Driven by a pushrod with an 11.8 mm ball, this piston pressurises brake fluid to 40 bar in a 15.87 mm honed bore, over a 28 mm stroke and with 840 N on the ball. Measured back from its front end, the ball's tip bears at 32.5 mm and a stop washer stands at 41.5 mm; a sheet cap of 10.8 mm bore seats on the front end and reaches back 12.6 mm, with a bent tab that points forward, ends 5.4 mm back and reaches in to 9.2 mm diameter; and a valve stem with a 3.8 mm head slides in along the axis to 28 mm. It carries two rubber cups, 4.5 mm long on a 10 mm seat with their lips forward, and 30,000 pistons are made a year.

I turn it from 6061-T6 bar, lands and grooves in one chucking so that they are concentric, bore the ball's seat from the back in the lathe's second spindle, and anodise it against wear.

The lands are 15.8 mm, which leaves 0.07 mm in the bore, and they guide over 20 mm of length. Each cup sits in a groove 5 mm wide and 10 mm across. The collar ahead of each groove is only 14 mm: the front cup stretches over its collar more easily, and fluid reaches its lip through 0.9 mm a side.

The nose is 10.6 mm for the sheet cap, with a neck of 8.8 mm from 5 to 10 mm back, where the tab drops in. A 4.5 mm hole, 28.5 mm deep, clears the stem's head by 0.5 mm at full stroke. The ball sits in a 12 mm spherical socket, and 2.6 mm of metal remains between socket and hole. At the grooves the hollow core has 63 mm², so 840 N gives 13 MPa.

The model, in CadQuery:

```python
"""Piston, its back face on z = 0 and its front end, from which the brief measures, at z = 40.5."""

import cadquery as cq
from math import radians, sqrt, tan

DRILL_POINT = 118
RING_X = -42
RING_T = 1
PISTON_X, PISTON_D, PISTON_L, PISTON_CHAMFER = -38.5, 15.8, 40.5, 0.4
CUP_GROOVES, CUP_GROOVE_D, CUP_GROOVE_W = (8, 20.5), 10, 5
WAIST_D, WAIST_END, FRONT_LAND, COLLAR_END = 14, 15, 16.5, 27.5
SPIGOT_D, NECK_D, NECK = 10.6, 8.8, (30.5, 35.5)
SOCKET_D, STEM_ROOM_D, STEM_ROOM_L = 12, 4.5, 28.5
RETAINER_R = 1
BALL_D = 11.8
STOP_HOLE = 10
STOP_T = 1.5
STOP_X = RING_X + RING_T
BALL_X = STOP_X + STOP_T + sqrt(BALL_D**2 - STOP_HOLE**2) / 2
SOCKET_TIP = BALL_X - PISTON_X + BALL_D / 2


def point(d, angle=DRILL_POINT):
    """The length of a drill's point."""
    return d / 2 / tan(radians(angle / 2))


def drilled(d, depth):
    """The room of a blind hole, down from z = 0."""
    return (
        cq.Workplane("XZ")
        .polyline([(0, 0), (d / 2, 0), (d / 2, -depth), (0, -depth - point(d))])
        .close()
        .revolve(360, (0, 0, 0), (0, 1, 0))
    )


r, c = PISTON_D / 2, PISTON_CHAMFER
piston = (
    cq.Workplane("XZ")
    .polyline([
        (0, 0), (r - c, 0), (r, c), (r, CUP_GROOVES[0]),
        (WAIST_D / 2, CUP_GROOVES[0]), (WAIST_D / 2, WAIST_END),
        (r, FRONT_LAND), (r, CUP_GROOVES[1]),
        (WAIST_D / 2, CUP_GROOVES[1]), (WAIST_D / 2, COLLAR_END - c),
        (WAIST_D / 2 - c, COLLAR_END), (SPIGOT_D / 2, COLLAR_END),
        (SPIGOT_D / 2, PISTON_L - RETAINER_R), (SPIGOT_D / 2 - RETAINER_R, PISTON_L),
        (0, PISTON_L),
    ])
    .close()
    .revolve(360, (0, 0, 0), (0, 1, 0))
)
for d, start, end in [(CUP_GROOVE_D, z, z + CUP_GROOVE_W) for z in CUP_GROOVES] + [(NECK_D, *NECK)]:
    groove = cq.Workplane("XY", origin=(0, 0, start)).circle(PISTON_D).circle(d / 2).extrude(end - start)
    piston = piston.cut(groove)

piston = piston.cut(drilled(STEM_ROOM_D, STEM_ROOM_L).translate((0, 0, PISTON_L)))

socket = (
    cq.Workplane("XZ")
    .moveTo(0, 0)
    .lineTo(SOCKET_D / 2, 0)
    .lineTo(SOCKET_D / 2, SOCKET_TIP - SOCKET_D / 2)
    .tangentArcPoint((0, SOCKET_TIP), relative=False)
    .close()
    .revolve(360, (0, 0, 0), (0, 1, 0))
)
result = piston.cut(socket)
```
